This pipe brings gas down into a vacuum pump, 1,000 a year. It bolts to a 96 mm square iron seat with four M8 threads 72 mm apart each way; the seat already holds an O-ring. From that seat a cone strainer, 38 mm across at its foot, stands 104 mm up inside the pipe. The gas way is 36 mm at both ends. At the top an 11 mm thick, 85 mm flange ring screws on, M56 x 1.5, and must sit 6 mm below the pipe's end face, which takes a 42 x 3 mm O-ring. The ring's four M6 x 30 bolts, on a 70 mm circle, go in from below. Beside the pipe stands an oil box, its wall 56 mm from the pipe's axis and its lid's edge 151 mm above the seat; the customer's 5 kg valve and hose must clear that edge. The outside sees 1 bar.

At 182 mm tall, the pipe carries its end face 31 mm above the edge of the oil box's lid. It is sand cast in grey iron, lying round a single core.

The lower bore is 46 mm until past the strainer's tip, so gas can pass all round the cone, and then narrows to 36 mm. Outside, the body narrows above 118 mm to a 46 mm neck. That neck gives the flange's bolts, 34 mm long with their heads, room to be fed in from below. Its 5 mm wall is the weakest section: 5 kg hung 200 mm off the axis gives 49 x 200 / 5,970 = 1.6 MPa.

The foot is 94 mm square and 15 mm thick, with 9 mm holes. The top is turned to M56 x 1.5 above a shoulder 17 mm below the end face, so the 11 mm ring stops 6 mm short of it. A relief at the shoulder lets the ring seat. The O-ring groove is milled 2.25 mm deep, a quarter less than the cord.

The model, in OpenSCAD:

```openscad
// Inlet pipe.

$fn = 96;
eps = 0.01;

DRAFT = 1.5;
CAST_STOCK = 3;
FINE_RELIEF_DEPTH = 1.1;
INLET_BORE = 36;
PIPE_FOOT = 94;
SQUARE_PITCH = 72;
SQUARE_T = 15;
PIPE_H = 182;
PIPE_D = 59;
PIPE_NECK_D = 46;
PIPE_SHOULDER = 118;
PIPE_ROOM_D = 46;
PIPE_RELIEF = 2.5;
FLANGE_H = 11;
FACE_D = 56;
FACE_H = 6;
FACE_RING = [42, 3];
CLEAR_8 = 9;

function unit(v) = v / norm(v);

// The arc that rounds corner p between its neighbours a and b.
function rounded(a, p, b, radius, steps = 16) =
    let (u = unit(a - p), v = unit(b - p),
         half = acos(u * v) / 2,
         centre = p + unit(u + v) * radius / sin(half),
         start = p + u * radius / tan(half) - centre,
         from = atan2(start[1], start[0]),
         sweep = sign(cross(v, u)) * (180 - 2 * half))
    [for (i = [0 : steps])
        let (t = from + sweep * i / steps)
        centre + radius * [cos(t), sin(t)]];

function xy(p) = [p[0], p[1]];

// A profile through corners [u, v] or [u, v, radius].
module outline(points) {
    n = len(points);
    polygon([for (i = [0 : n - 1])
        let (p = points[i])
        each (len(p) < 3 ? [p]
            : rounded(xy(points[(i + n - 1) % n]), xy(p), xy(points[(i + 1) % n]), p[2]))]);
}

// Revolves corners [r, z] about the z axis.
module turned(points) {
    rotate_extrude() outline(points);
}

// Inner radius, outer radius and depth of a face groove that squeezes its O-ring by a quarter.
function groove_sizes(ring) =
    let (middle = (ring[0] + ring[1]) / 2, half = ring[1] * 2 / 3 + 0.075)
    [middle - half, middle + half, 0.75 * ring[1]];

// Cutter for a groove that goes down from z = 0.
module ring_groove(ring) {
    sizes = groove_sizes(ring);
    turned([[sizes[0], -sizes[2]], [sizes[1], -sizes[2]], [sizes[1], eps], [sizes[0], eps]]);
}

SQUARE_HOLES = [for (x = [-1, 1], y = [-1, 1]) [x, y] * SQUARE_PITCH / 2];

// The square flange: drafted sides and a rounded cast edge, with the stock faced off its upper face.
module inlet_foot() {
    corner = 10;
    edge = 2 * CAST_STOCK;
    edge_z = SQUARE_T + CAST_STOCK - edge;
    edge_r = corner - edge_z * tan(DRAFT) - edge / cos(DRAFT);
    last = asin((SQUARE_T - edge_z) / edge);
    steps = 10;
    hull()
        for (x = [-1, 1], y = [-1, 1])
            translate([x, y] * (PIPE_FOOT / 2 - corner))
                rotate_extrude()
                    polygon([
                        [0, 0], [corner, 0],
                        for (i = [0 : steps])
                            let (t = DRAFT + (last - DRAFT) * i / steps)
                            [edge_r + edge * cos(t), edge_z + edge * sin(t)],
                        [0, SQUARE_T]
                    ]);
}

head = PIPE_H - FACE_H - FLANGE_H;
r = PIPE_D / 2;
neck = PIPE_NECK_D / 2;
relief = FACE_D / 2 - FINE_RELIEF_DEPTH;

difference() {
    union() {
        inlet_foot();
        turned([
            [0, 1], [r + 5, 1], [r + 5, SQUARE_T], [r + 1, SQUARE_T, 3],
            [r - 1, PIPE_SHOULDER, 6], [neck, PIPE_SHOULDER + 8, 4],
            [neck, head - 10, 4], [FACE_D / 2 + 1, head - 4], [FACE_D / 2 + 1, head],
            [relief, head], [relief, head + PIPE_RELIEF],
            [FACE_D / 2, head + PIPE_RELIEF], [FACE_D / 2, PIPE_H - 1],
            [FACE_D / 2 - 1, PIPE_H], [0, PIPE_H]
        ]);
    }
    turned([
        [0, -eps], [PIPE_ROOM_D / 2, -eps], [PIPE_ROOM_D / 2, PIPE_SHOULDER - 4, 4],
        [INLET_BORE / 2, PIPE_SHOULDER + 5, 4], [INLET_BORE / 2, PIPE_H + eps], [0, PIPE_H + eps]
    ]);
    translate([0, 0, PIPE_H]) ring_groove(FACE_RING);
    for (p = SQUARE_HOLES)
        translate([p[0], p[1], -eps]) cylinder(d = CLEAR_8, h = SQUARE_T + 2 * eps);
}
```
